The robot's base swings on a reducer with a hollow input shaft, driven by a toothed belt. Please design the pulley on that shaft.

Measure from the shaft's free end, z = 0, toward the reducer. The shaft is 45 mm across and has two flats, 0.5 mm deep and 90° apart, from z = 0 to 20. Cables run through its bore, which must stay open. The reducer's cover starts at z = 21, and a fixed guard lies 1.2 mm beyond the free end.

The belt is HTD 5M, 9 mm wide, with its middle at z = 6.25. The ratio needs 36 teeth. The motor's pulley already guides the belt's edge on the free-end side, so yours guides the other edge.

Torque peaks at 5.3 N m and reverses; speed reaches about 4,000 rpm. We need 400 a year.

The large bore decides this pulley. With 36 teeth it is 56.2 mm across, and under the grooves only 25.9 − 22.5 = 3.4 mm of rim is left over the shaft. That is too little thread for a set screw.

The single flange is therefore thickened into a collar, 62 mm across and 9.2 mm long. It gives two M4 set screws 8.5 mm of metal each. They stand 90° apart, 15.4 mm from the shaft's end, and so land on both flats. At the shaft's surface the peak torque is 5.3 / 0.0225 = 236 N.

The toothed part is 10.8 mm long, so the flange's face stands at the belt's inner edge. The whole pulley is 20 mm long and stays 1 mm clear of the reducer's cover.

It is turned from 6061-T6 bar, and the teeth and screw holes follow on the mill. Hard anodising protects the teeth from belt wear.

CAD program (FreeCAD, mm):

```python
"""J1 pulley. Here z runs the other way from the brief's: the shaft's free end is at z = 12.5, and the collar ends at z = -7.5, toward the reducer."""

import math
import FreeCAD as App
import Part
from FreeCAD import Vector

UP, FRONT, LEFT = Vector(0, 0, 1), Vector(1, 0, 0), Vector(0, 1, 0)

# HTD5 pulley
d = 56.2
groove = (2.2, 1.6, 0.48, 4.2)  # depth, root radius, tip radius, and the span between the tips' centres
width = 12.5
flange_d = 62
teeth = 36
flange = 1.7

bore = 45
collar = 7.5  # the rim is too thin for set screws, the flange is this much thicker
chamfer = 0.3
screw = 4


def contour(circles):
    """The face inside a string drawn anticlockwise round circles (x, y, r); a negative r is a hollow."""
    following = circles[1:] + circles[:1]
    headings = [
        math.atan2(b[1] - a[1], b[0] - a[0])
        + math.asin((a[2] - b[2]) / math.hypot(b[0] - a[0], b[1] - a[1]))
        for a, b in zip(circles, following)
    ]

    def touch(c, t):
        return Vector(c[0] + c[2] * math.sin(t), c[1] - c[2] * math.cos(t), 0)

    edges = []
    for k, (here, there) in enumerate(zip(circles, following)):
        come, go = headings[k - 1], headings[k]
        turn = (go - come) % math.tau if here[2] > 0 else -((come - go) % math.tau)
        edges.append(Part.Arc(touch(here, come), touch(here, come + turn / 2), touch(here, go)).toShape())
        edges.append(Part.LineSegment(touch(here, go), touch(there, go)).toShape())
    return Part.Face(Part.Wire(edges))


def groove_circles():
    """The HTD groove that lies on x: a round tip, the round root, and the next tip."""
    depth, root, tip, span = groove
    x = math.sqrt((d / 2 - tip) ** 2 - (span / 2) ** 2)
    return [(x, -span / 2, tip), (d / 2 - depth + root, 0, -root), (x, span / 2, tip)]


circles = []
for k in range(teeth):
    a = math.tau * k / teeth
    for x, y, r in groove_circles():
        circles.append((x * math.cos(a) - y * math.sin(a), x * math.sin(a) + y * math.cos(a), r))

rim = contour(circles)
rim.translate(UP * flange)
rim = rim.extrude(UP * (width - flange))
piece = Part.makeCylinder(flange_d / 2, collar + flange, Vector(0, 0, -collar))
piece = piece.fuse(rim).removeSplitter()

# Bore, chamfered at both ends
r = bore / 2 + 0.01
piece = piece.cut(Part.makeCylinder(r, collar + width + 2, Vector(0, 0, -collar - 1)))
mouths = [e for e in piece.Edges if isinstance(e.Curve, Part.Circle) and abs(e.Curve.Radius - r) < 1e-4]
piece = piece.makeChamfer(chamfer, mouths)

# Set screws: two on a reducer's hollow shaft, in the collar
z = (flange - collar) / 2
depth = flange_d / 2 - bore / 2 + 1.5
for way in (FRONT, LEFT):
    start = way * (flange_d / 2 - depth) + UP * z
    piece = piece.cut(Part.makeCylinder(screw / 2, depth + 1, start, way))

result = piece
Part.show(result)
```
